- Removable top cover beside a machine's table drive, over wiring (on the right also 220 V mains) and belt adjusters.
- Datum: panel centre line, outer face of the rear panel, lower face of the grooves.
- Guides: a groove along each side, 3.7 high, open at the rear and ending 2 mm ahead of the datum. Wall faces are 176 apart, groove bottoms 182.
- Front: the fascia's edge lies 532 ahead of the rear panel's outer face.
- Rear: M4 threads in the rear panel at ±60, 13 below the datum. The panel is cut away 182 wide, from 3 below the datum upward, so the cover can slide out to the back.
- A hand may lean on it with 100 N.
- Metal that can be touched over mains: it must be earthed. The rear panel has its own earth lead.
- Glue drips, dust; taken out for service with a hand tool.
- Two per machine, left and right alike: 600 a year.

The grooves already hold both long edges, so the cover only has to be stopped from sliding and earthed. I bend a flange down at the rear, outside the rear panel, and two M4 screws through it do both. Each needs a toothed washer under its head, which bites through the powder coat: the coat and the anodised grooves would otherwise insulate the cover.

It is 3 mm DC01, laser cut, bent and powder-coated. At 181 mm wide it has 0.5 mm to each groove bottom and 2.5 mm of hold on each side. In the 3.7 mm groove the coated sheet still slides. The front edge stops 1.1 mm short of the fascia.

A hand's 100 N in the middle, taken by a strip as wide as its span, gives 100 × 176 / 4 = 4,400 N mm, or 17 MPa, and bends it about 0.14 mm.

The rear corners are notched 5 mm at each side, so that the bend stays clear of the grooves. The shape is symmetrical, so one piece serves left and right.

The part in FreeCAD (millimetres):

```python
"""Deck panel."""

import math
import FreeCAD as App
import Part
from FreeCAD import Vector

BASE_Y0 = 48
BASE_Y1 = 578
SHEET = 2
SIDE_L = BASE_Y1 - BASE_Y0
DECK_T = 3
DECK_W = 181
DECK_SEAM = 1.1
DECK_FLANGE, DECK_SCREW_X, DECK_SCREW_DROP = 20, 60, 13
RIGHT = Vector(1, 0, 0)
SIDES = (-1, 1)
CLEAR = {3: 3.4, 4: 4.5, 5: 5.5, 6: 6.6, 8: 9}


def folded(x0, flange, t, y):
    """Section of a sheet with a flange down at its right end, bent at an inner radius of t."""
    def bend(radius):
        """Quarter arc about the bend's centre, from the top to the right."""
        c = Vector(-t, y, -t)
        d = radius * math.sqrt(0.5)
        return Part.Arc(c + Vector(0, 0, radius), c + Vector(d, 0, d), c + Vector(radius, 0, 0)).toShape()

    def line(a, b):
        return Part.LineSegment(Vector(a[0], y, a[1]), Vector(b[0], y, b[1])).toShape()

    return Part.Face(Part.Wire([
        line((x0, t), (-t, t)),
        bend(2 * t),
        line((t, -t), (t, -flange)),
        line((t, -flange), (0, -flange)),
        line((0, -flange), (0, -t)),
        bend(t),
        line((-t, 0), (x0, 0)),
        line((x0, 0), (x0, t)),
    ]))


# the flange lies outside the rear panel, so two screws free a deck
section = folded(DECK_SEAM - SIDE_L - SHEET, DECK_FLANGE, DECK_T, -DECK_W / 2)
deck = section.extrude(Vector(0, DECK_W, 0))

for s in SIDES:  # the flange clears the grooved walls
    y0 = min(s * (DECK_W / 2 - 5), s * DECK_W / 2)
    deck = deck.cut(Part.makeBox(3 * DECK_T, 5, 2 * DECK_FLANGE, Vector(-2 * DECK_T, y0, -DECK_FLANGE)))

for s in SIDES:
    at = Vector(0, s * DECK_SCREW_X, -DECK_SCREW_DROP)
    deck = deck.cut(Part.makeCylinder(CLEAR[4] / 2, DECK_T, at, RIGHT))

result = deck
Part.show(result)
```
